The housing carries a robot vacuum's main roller, lets it float over carpet and leads its air to the dust box. Yearly need: 50,000.

Datum: floor under the robot's centre; x right, y forward, z up.

- Roller: sweeps radius 21.5 mm about y −19, z 21, from x −74 to 86. It slides 4.1 mm to the right, off the gearbox's drive square, then comes out downward.
- Gearbox: bears on x −78 with a 10.4 mm collar on the roller's axis. Two 2.2 mm screws at y/z −30.7/17.2 and −25.3/34.6, their lugs at x −83.
- Idle bearing: 14 mm square, x 86.6 to 92.2.
- Pivots: 3 mm pins at y 26, z 24, x −24 and 68, pointing inward.
- Float: 7 degrees up, with stops on the chassis floor at z 14.2. The floor's opening runs from x −85 to 100 and y −61.5 to 11.2, and out to x −93 at the gearbox.
- Air outlet: 70 x 14 mm, centred at x −13, z 37, ending at y −48.5 in a stretched sleeve.
- Guard: meets it at z 9, on loops at x −50 and 40, whose inner faces lie at y 8, and latches at x −34 and 49, which leave it 0.3 mm of play forward.
- A duct lies above, at z 57.
- Load: 3 N weight, 0.25 N m in a jam.

Everything hangs on an arched tunnel of radius 22.5 mm, 1 mm clear of the bristles. It is open below, so the roller can come out once the guard is off. ABS is stiff enough at 2 mm of wall for these small loads, and moulding forms the tunnel, seats, arms and outlet in one piece.

Two arms, 4.2 mm wide and 92 mm apart, reach forward to the pivots. Their holes are 2.95 mm, so the pins press in. The roller lies 45 mm from the pivot, so 7 degrees lift it 5.5 mm. Tails ahead of the pivots then meet the chassis floor. When the brush is down, a lug at the left rear rests on the same floor.

The outlet's wall is about 2.2 mm thick and rounded, so a sleeve can stretch over it. The square bearing goes in from below, to the right of a slotted partition, and slides left into the slot as the roller meets its drive. The tunnel ends at x 96.9 to leave room for this.

The two noses that carry the guard's loops reach y 9. If they ended at y 8.5, they would hold the loops by only 0.34 mm after draft, and the guard's play forward would take 0.3 mm of that, so its front could slip off. At y 9 they hold the loops by 0.84 mm, and 0.54 mm is left after the play. The loops still pass them, because the guard can move 1.2 mm forward in the floor's opening until its latches close.

Outlet, gearbox seat and pivot holes face three ways, so the mould has three side cores.

The model, in CadQuery:

```python
"""Brush housing."""

import math
import cadquery as cq

WALL = 2.2
DRAFT = 1  # on shells
RIB_DRAFT = 0.6  # on ribs, bosses and pockets
STEP_DRAFT = 4  # on the sides of notches and hooks, where the parting line steps and steel shuts on steel
SMALL_PILOT = 1.75
SMALL_BOSS = 5
FLOOR_Z = 12
FLOOR_TOP = FLOOR_Z + WALL
MODULE = 0.6
ROLLER_PINION = 13
SECOND = (50, 14)
IDLER = 48
ROLLER_GEAR = 20
BOX_SEAM = 7


def stations(*pairs):
    """Where the shafts of a train lie along its line, from the motor on."""
    return [sum(MODULE * (a + b) / 2 for a, b in pairs[:k]) for k in range(len(pairs) + 1)]


ROLLER_PAIRS = [(ROLLER_PINION, SECOND[0]), (SECOND[1], IDLER), (IDLER, ROLLER_GEAR)]
ROLLER_AT = stations(*ROLLER_PAIRS)
ROLLER_MOUNTS = [(69.5, 4.2), (54.5, 14.6)]
ROLLER_Y = -19
ROLLER_D = 42
ROLLER_Z = ROLLER_D / 2
GUARD = (-84, 99, -59, 10)
GUARD_TOP = 9
LATCH_X = (-34, 49)
LOOP_X = (-50, 40)
TUNNEL_R, TUNNEL_X = 22.5, -78
TRAIN_SLOPE = 38
FLOAT_Y, FLOAT_Z, FLOAT_LIFT, FLOAT_ARMS = 26, 24, 7, (-24, 68)
THROAT, THROAT_END = (-48, 22, 30, 44), -48.5  # x and z, and y

slope = math.radians(TRAIN_SLOPE)
BRUSH_BOX = cq.Plane(
    origin=(TUNNEL_X, ROLLER_Y, ROLLER_Z),
    xDir=(0, -math.cos(slope), -math.sin(slope)),
    normal=(-1, 0, 0),
)
BRUSH_SCREWS = [BRUSH_BOX.toWorldCoords((u - ROLLER_AT[3], v, 0)).toTuple()[1:] for u, v in ROLLER_MOUNTS]
BLOCK_X = 86.6
BLOCK_W = 14

x0, x1, z0, z1 = THROAT
left, right, rear, _ = GUARD
foot, front, lift = GUARD_TOP, ROLLER_Y + TUNNEL_R + 2, math.radians(FLOAT_LIFT)
tail_z = FLOAT_Z - (FLOAT_Z - FLOOR_TOP - 14 * math.sin(lift)) / math.cos(lift)


def block(xa, xb, ya, yb, za, zb, draft=RIB_DRAFT):
    """A block that narrows by its draft on the way up."""
    return (
        cq.Workplane("XY", origin=((xa + xb) / 2, (ya + yb) / 2, za))
        .rect(xb - xa, yb - ya)
        .extrude(zb - za, taper=draft)
    )


def tunnel(r, xa, xb):
    return (
        cq.Workplane("YZ", origin=(xa, 0, 0))
        .moveTo(ROLLER_Y - r - 0.25, foot)
        .lineTo(ROLLER_Y + r + 0.25, foot)
        .lineTo(ROLLER_Y + r, ROLLER_Z)
        .threePointArc((ROLLER_Y, ROLLER_Z + r), (ROLLER_Y - r, ROLLER_Z))
        .close()
        .extrude(xb - xa)
    )


def along(r, xa, xb):
    """The tunnel with drafted ends."""
    return tunnel(r, -90, 110).intersect(block(xa, xb, -60, 20, foot, 50))


def round_throat(grow):
    """Drawn in z and x, about the middle of the throat."""
    return cq.Sketch().rect(z1 - z0 + 2 * grow, x1 - x0 + 2 * grow).vertices().fillet(3 + grow)


def end_corners(edge):
    """Inside corners at the tunnel's ends and along the partition."""
    c = edge.Center()
    return (
        c.z > FLOOR_TOP
        and edge.BoundingBox().xlen < 1
        and (abs(c.x - TUNNEL_X - 1.8) < 0.2 or BLOCK_X < c.x < right - 2)
    )


def throat_corners(edge):
    """Inside corners between the throat, the tunnel and the flange."""
    c = edge.Center()
    beside = min(abs(c.x - x0 + 2.6), abs(c.x - x1 - 2.6)) < 0.5
    on_flange = abs(c.z - foot - 2) < 0.1 and TUNNEL_X + 3 < c.x < BLOCK_X
    return THROAT_END + 1 < c.y < -25 and c.z < z1 + 2 and (beside or on_flange)


flange = (
    cq.Workplane("XY", origin=((left + right) / 2, (rear - 0.5 - 40) / 2, foot))
    .placeSketch(cq.Sketch().rect(right - left, -40 - rear + 0.5).vertices().fillet(4.5))
    .extrude(2, taper=RIB_DRAFT)
    .union(block(left, TUNNEL_X + 1, -50, front - 1, foot, foot + 2))
)
housing = (
    along(TUNNEL_R + 2, TUNNEL_X - 0.6, right - 0.1)
    .union(flange)
    .union(block(x0 - 2.6, x1 + 2.6, THROAT_END, -22, foot, z1 + 2.3))
    .union(block(left + 0.3, TUNNEL_X + 1, -34, -21, foot + 1, 39))  # stock of the gearbox's bosses
)

# Pivot arms, whose tails stop the lift; a lug that carries its weight; noses for the guard
for x in FLOAT_ARMS:
    housing = housing.union(block(x - 2.1, x + 2.1, -3, FLOAT_Y + 14.1, foot, FLOAT_Z + 5))
for x in LOOP_X:
    housing = housing.union(block(x - 4, x + 4, 3, 9, foot, FLOOR_TOP + 1.8))
housing = housing.union(block(left - 5, left + 2.4, -55, -51, foot, FLOOR_TOP + 1.8))
for x in FLOAT_ARMS:
    housing = housing.cut(block(x - 4, x + 4, front + 1.6, 50, foot - 1, tail_z, STEP_DRAFT))
housing = housing.cut(block(left - 8, left + 0.2, -56, -50, foot - 1, FLOOR_TOP))
for x in LOOP_X:
    housing = housing.cut(
        cq.Workplane("YZ", origin=(x - 5, 0, 0))
        .polyline([
            (front + 0.1, foot - 1),
            (front + 0.5, foot + 2),
            (9, FLOOR_TOP + 1.2),
            (12, FLOOR_TOP + 1.2),
            (12, foot - 1),
        ])
        .close()
        .extrude(10)
    )
housing = housing.cut(along(TUNNEL_R, TUNNEL_X + 1.8, right - 2.1))

# Partition that guides the roller's bearing block
partition = (
    cq.Workplane(cq.Plane(origin=(BLOCK_X + 1.6, -20, 46), xDir=(1, 0, 0), normal=(0, 0, -1)))
    .rect(2.4, 80)
    .extrude(46 - foot - 3, taper=RIB_DRAFT)
    .intersect(tunnel(TUNNEL_R + 1, 80, 95))
)
housing = housing.union(partition)
housing = housing.edges().filter(end_corners).fillet(1)
housing = housing.edges().filter(throat_corners).fillet(1)

slot_w = BLOCK_W + 0.55
housing = housing.cut(
    block(BLOCK_X - 1, BLOCK_X + 5, ROLLER_Y - slot_w / 2, ROLLER_Y + slot_w / 2, foot, ROLLER_Z + BLOCK_W / 2 + 0.1)
)
for x in LATCH_X:
    housing = housing.cut(block(x - 12, x + 12, -57.3, -49.05, foot - 1, foot + 3.2))

# What the side cores form: the throat, the gearbox's seat with its two screw bosses, and the pivot holes
throat_x, throat_z = (x0 + x1) / 2, (z0 + z1) / 2
throat = (
    cq.Workplane("ZX", origin=(throat_x, -61, throat_z))
    .placeSketch(round_throat(0))
    .extrude(61 - 26, taper=RIB_DRAFT)
)

wall = -ROLLER_Y + TUNNEL_R + 2.3
depth = 61 - wall
spout = (
    cq.Workplane(cq.Plane(origin=(throat_x, -wall, throat_z), xDir=(0, 0, 1), normal=(0, -1, 0)))
    .placeSketch(round_throat(1.9 + depth * math.tan(math.radians(RIB_DRAFT))))
    .extrude(depth, taper=RIB_DRAFT)
)
low, high = GUARD_TOP + 2.6, z1 + 4
beside_throat = (
    cq.Workplane("ZX", origin=(throat_x, -61, (low + high) / 2))
    .rect(high - low, x1 - x0 + 8)
    .extrude(depth, taper=RIB_DRAFT)
    .cut(spout)
    .edges(cq.selectors.BoxSelector((x0 - 3, -wall - 0.1, foot), (x1 + 3, -wall + 0.1, z1 + 3)))
    .fillet(0.8)
)

reach = TUNNEL_X + 91
spread = reach * math.tan(math.radians(DRAFT))
low, high = GUARD_TOP + 2.1, 47
side = cq.Workplane("YZ", origin=(-91, 0, 0))
seat = (
    side.center((-45 + 7) / 2, (low + high) / 2)
    .rect(52 + 2 * spread, high - low + 2 * spread)
    .extrude(reach, taper=DRAFT)
)
boss_r = (SMALL_BOSS + 0.2) / 2
for y, z in BRUSH_SCREWS:
    seat = seat.cut(
        cq.Solid.makeCone(boss_r, boss_r - spread, reach, cq.Vector(TUNNEL_X, y, z), cq.Vector(-1, 0, 0))
    )
boss_ends = side.pushPoints(BRUSH_SCREWS).circle((SMALL_BOSS + 1) / 2).extrude(reach - BOX_SEAM + 2)
pilots = side.pushPoints(BRUSH_SCREWS).circle(SMALL_PILOT / 2).extrude(reach + 3.2)
shaft_hole = side.pushPoints([(ROLLER_Y, ROLLER_Z)]).circle(10.5 / 2).extrude(reach + 3.2)
pivot = side.pushPoints([(FLOAT_Y, FLOAT_Z)]).circle(2.95 / 2).extrude(91 + 101)

result = (
    housing.cut(throat)
    .cut(beside_throat)
    .cut(seat)
    .cut(boss_ends)
    .cut(pilots)
    .cut(shaft_hole)
    .cut(pivot)
)
```
